At the end of each drone arm one part joins tube, motor, motor controller and nozzle. The datum is where the rotor axis crosses the arm axis. The 40 mm carbon tube ends 33 mm inboard and has a 4.1 mm cross hole, level, at 50 mm. The motor sits 45 mm up, on a 28 mm pilot 1.8 mm long, with four M4 threads on a 30 mm square; its shaft screw needs a 19 mm opening. Round that opening, 2 mm below the motor's seat, rests a spring washer, 19.6 x 23.6 mm, that loads the lower bearing. The controller, 36 x 46 x 26 mm, sheds about 25 W and has M4 threads in its base at the centre and 18 mm to each side. The nozzle carrier, 20 x 46 mm, hangs 39 mm down on the outer two. The controller's power and signal leads come through the tube. Cover shells are screwed on at both flanks, 46 mm apart, each with one M3 screw in the controller and one in this part, 35.5 mm down and 6.5 mm outboard. Two lights are glued on, with thin leads from the controller: one of 34 x 21 mm, 25 mm up and 67 mm inboard, and one 33.4 mm high and 26.4 mm wide on the outer end, 27 mm outboard. Lift reaches 150 N and motor torque 7.6 N m, in spray mist at up to 40 °C. Yearly need: 1,800.

Tube bore, motor pilot and controller seat must be true to each other, and a casting would need all those cuts anyway. So I mill it from 6061, which also conducts heat well.

The inboard end is a split clamp that takes 59 mm of tube. It grips along the 44 mm that are slit; the rest is a closed ring that only guides. Two M4 screws close a 1.5 mm slit below, and a rivet in each end of the cross hole keeps the motor upright if the clamp slips.

The outer end is an open box, 55 mm long and 46 mm wide. Its window runs from flank to flank, so the controller slides in from the side and lies with its base on a floor 4 to 7 mm thick. Three fins under each end of that floor, 1.5 mm thick and 15 mm deep, stand in the downwash. I estimate 1.1 K/W, about 27 K at 25 W, to be tested.

Between the fins is a flat seat for the nozzle carrier. Four 8 mm holes through the floor let a driver reach the motor screws in the roof before the controller goes in.

The model, in build123d:

```python
"""Motor mount."""

import math
from functools import cache
from build123d import *

RIVET_HOLE = 4.1
TUBE_D = 40
TUBE_FIT = 0.1
CLAMP_RIVET = -50
CLAMP_FROM, HEAD_X, HEAD_W, HEAD_Z = -92, (-28, 27), 46, (-39, 45)
CLAMP_TOP, TUBE_STOP, PINCH_LUG, PINCH_Z, PINCH_X = 25, -33, 6, -33, (-84, -64)
CLAMP_SECTION = [(11, CLAMP_TOP, 1), (22.2, 7, 22), (22.2, -9.2, 21), (PINCH_LUG, -25.4, 8.5), (PINCH_LUG, HEAD_Z[0], 1)]
NECK_FROM, NECK_Z = -56, -24  # the lug ends, and the clamp runs on as a slimmer neck
WINDOW_X, WINDOW_Z, WINDOW_R, MOUNT_BORE = 24, (-32, 40), 5.5, 36
END_WINDOWS = {28: (34, 17), -24: (34, 12)}  # height: width and length
CLAMP_SEAM = (1.4, 0.5)  # a groove round the clamp where the neck begins: width and depth
FIN_T, FIN_GAP, FIN_COUNT, FIN_Z = 1.5, 4, 3, (-51, -36)
FIN_GROOVES = [[end + way * (FIN_T + FIN_GAP / 2 + k * (FIN_T + FIN_GAP)) for k in range(FIN_COUNT)] for end, way in zip(HEAD_X, (1, -1))]
SHORT_FINS = [(row[-1] + row[-2]) / 2 for row in FIN_GROOVES]  # these two end at the ways for the driver
SLIT_W, SAW_D, SAW_END = 1.5, 63, (-62, -48)
WIRE_GROOVE = (-62, -36, 4, 3)  # for the leads of the upper light: the first two set a groove that runs from -67 to -37, round ends included; then width and depth
POD_SCREWS = (-16, -35.5)
LENS_LEAD = (9.4, 6, 4)
STEM_SCREWS = [(0, -18), (0, 18)]
ESC_SCREWS = [(0, 0), *STEM_SCREWS]  # the middle one clamps metal on metal
FOOT_BOLTS = [(x, y) for x in (-15, 15) for y in (-15, 15)]
PILOT_D = 28
PILOT_H = 2
SHAFT_WAY = 19
UP = (Align.CENTER, Align.CENTER, Align.MIN)
CUT = Mode.SUBTRACT


def outline(corners, plane=Plane.XY):
    """A face through corners (x, y) or (x, y, radius)."""
    with BuildSketch(plane, mode=Mode.PRIVATE) as sketch:
        Polygon(*[c[:2] for c in corners])
        if sketch.face().normal_at().Z < 0:
            add(-sketch.face(), mode=Mode.REPLACE)
        for x, y, *radius in corners:
            if radius and radius[0]:
                fillet(sketch.vertices().sort_by_distance((x, y, 0))[0], radius[0])
    return sketch.sketch


def both_sides(half):
    """The corners of a symmetric outline from those of its right half."""
    return [*half, *[(-x, *rest) for x, *rest in reversed(half)]]


def spin(profile, mode=Mode.ADD, at=Location()):
    """Revolves a profile of (radius, z) about z."""
    revolve(at * outline(profile, Plane.XZ), Axis(at), mode=mode)


def rod(start, end, d, end_d=None, mode=Mode.ADD):
    """A cylinder or cone between two points."""
    way = Vector(end) - Vector(start)
    with Locations(Plane(start, z_dir=way)):
        if end_d is None:
            Cylinder(d / 2, way.length, align=UP, mode=mode)
        else:
            Cone(d / 2, end_d / 2, way.length, align=UP, mode=mode)


def slab(x, y, z, mode=Mode.ADD):
    """A box between pairs of limits."""
    with Locations((sum(x) / 2, sum(y) / 2, sum(z) / 2)):
        Box(abs(x[1] - x[0]), abs(y[1] - y[0]), abs(z[1] - z[0]), mode=mode)


def drill(spots, d, z, mode=CUT):
    """Upright holes, or pins, between two heights."""
    with Locations(*[(x, y, min(z)) for x, y in spots]):
        Cylinder(d / 2, abs(z[1] - z[0]), align=UP, mode=mode)


def pad(size, corner, plane, depth, taper=0, mode=Mode.ADD):
    """A rounded rectangle on a plane, extruded with draft."""
    (w, h), less = size, abs(depth) * math.tan(math.radians(taper))
    ends = [outline([(x * (w / 2 - k), y * (h / 2 - k), max(corner - k, 0.3)) for x, y in ((1, -1), (1, 1), (-1, 1), (-1, -1))], plane.offset(z)) for z, k in ((0, 0), (depth, less))]
    if taper:
        loft(ends, ruled=True, mode=mode)
    else:
        extrude(ends[0], depth, dir=plane.z_dir, mode=mode)


SIDES = (1, -1)


def clamp_section(grow=0):
    return outline(both_sides([(y + grow, z + math.copysign(grow, z) * (z in (CLAMP_TOP, HEAD_Z[0])), r) for y, z, r in CLAMP_SECTION]), Plane.YZ)


def seam_section():
    """The clamp at the floor of its groove."""
    return Face(clamp_section().wire().offset_2d(-CLAMP_SEAM[1]))


@cache
def make_motor_mount():
    low, top = HEAD_Z
    bore = (TUBE_D + TUBE_FIT) / 2
    with BuildPart() as mount:
        extrude(Pos(HEAD_X[0], 0, 0) * clamp_section(), HEAD_X[0] - CLAMP_FROM, dir=(-1, 0, 0))
        extrude(Pos(NECK_FROM, 0, 0) * (clamp_section(2) - seam_section()), CLAMP_SEAM[0], dir=(1, 0, 0), mode=CUT)
        slab((NECK_FROM, HEAD_X[0]), (-HEAD_W, HEAD_W), (low, NECK_Z), CUT)
        slab(HEAD_X, (-HEAD_W / 2, HEAD_W / 2), (FIN_Z[0], top))
        slab([row[-1] for row in FIN_GROOVES], (-HEAD_W, HEAD_W), (FIN_Z[0], low), CUT)  # the land for the nozzle carrier
        for x in FIN_GROOVES[0] + FIN_GROOVES[1]:
            slab((x - FIN_GAP / 2, x + FIN_GAP / 2), (-HEAD_W, HEAD_W), FIN_Z, CUT)
        for x in SHORT_FINS:
            for side in SIDES:
                slab((x - FIN_T, x + FIN_T), (side * max(FOOT_BOLTS)[1], side * HEAD_W), FIN_Z, CUT)
        spin([(0, CLAMP_FROM), (bore + 0.6, CLAMP_FROM), (bore, CLAMP_FROM + 0.6), (bore, TUBE_STOP), (MOUNT_BORE / 2, TUBE_STOP), (MOUNT_BORE / 2, -20), (0, -20)], CUT, Rot(0, 90, 0))
        pad((2 * WINDOW_X, WINDOW_Z[1] - WINDOW_Z[0]), WINDOW_R, Plane((0, -HEAD_W / 2, sum(WINDOW_Z) / 2), (1, 0, 0), (0, 1, 0)), HEAD_W, mode=CUT)
        with BuildSketch(Plane.XZ):  # the slit runs out on the arc of the saw
            with Locations((SAW_END[0] - 40, SAW_END[1])):
                SlotCenterToCenter(80, SAW_D)
        extrude(amount=SLIT_W / 2, both=True, mode=CUT)
        for x in PINCH_X:
            rod((x, 0, PINCH_Z), (x, 12, PINCH_Z), 4.5, mode=CUT)
            rod((x, 0, PINCH_Z), (x, -12, PINCH_Z), 4, mode=CUT)
        with BuildSketch(Plane.XY.offset(CLAMP_TOP)):
            with Locations((sum(WIRE_GROOVE[:2]) / 2 - 3, 0)):
                SlotCenterToCenter(WIRE_GROOVE[1] - WIRE_GROOVE[0], WIRE_GROOVE[2])
        extrude(amount=-WIRE_GROOVE[3], mode=CUT)
        drill([(0, 0)], PILOT_D + 0.05, (top - PILOT_H, top))
        drill([(0, 0)], SHAFT_WAY, (0, top))
        rod((CLAMP_RIVET, -HEAD_W, 0), (CLAMP_RIVET, HEAD_W, 0), RIVET_HOLE, mode=CUT)
        for z, size in END_WINDOWS.items():
            pad(size, WINDOW_R, Plane((0, 0, z), (0, 1, 0), (1, 0, 0)), HEAD_X[1], mode=CUT)
        drill(FOOT_BOLTS, 4.5, (0, top))
        drill(FOOT_BOLTS, 8, (FIN_Z[0], 0))  # the driver reaches the motor screws through these
        drill(ESC_SCREWS, 4.5, (low, 0))
        rod((0, *LENS_LEAD[:2]), (HEAD_X[1], *LENS_LEAD[:2]), LENS_LEAD[2], mode=CUT)
        for side in SIDES:
            rod((POD_SCREW_X, side * HEAD_W / 2, POD_SCREWS[1]), (POD_SCREW_X, side * (HEAD_W / 2 - 8), POD_SCREWS[1]), 3, mode=CUT)
    return mount.part


POD_SCREW_X = 6.5

result = make_motor_mount()
```
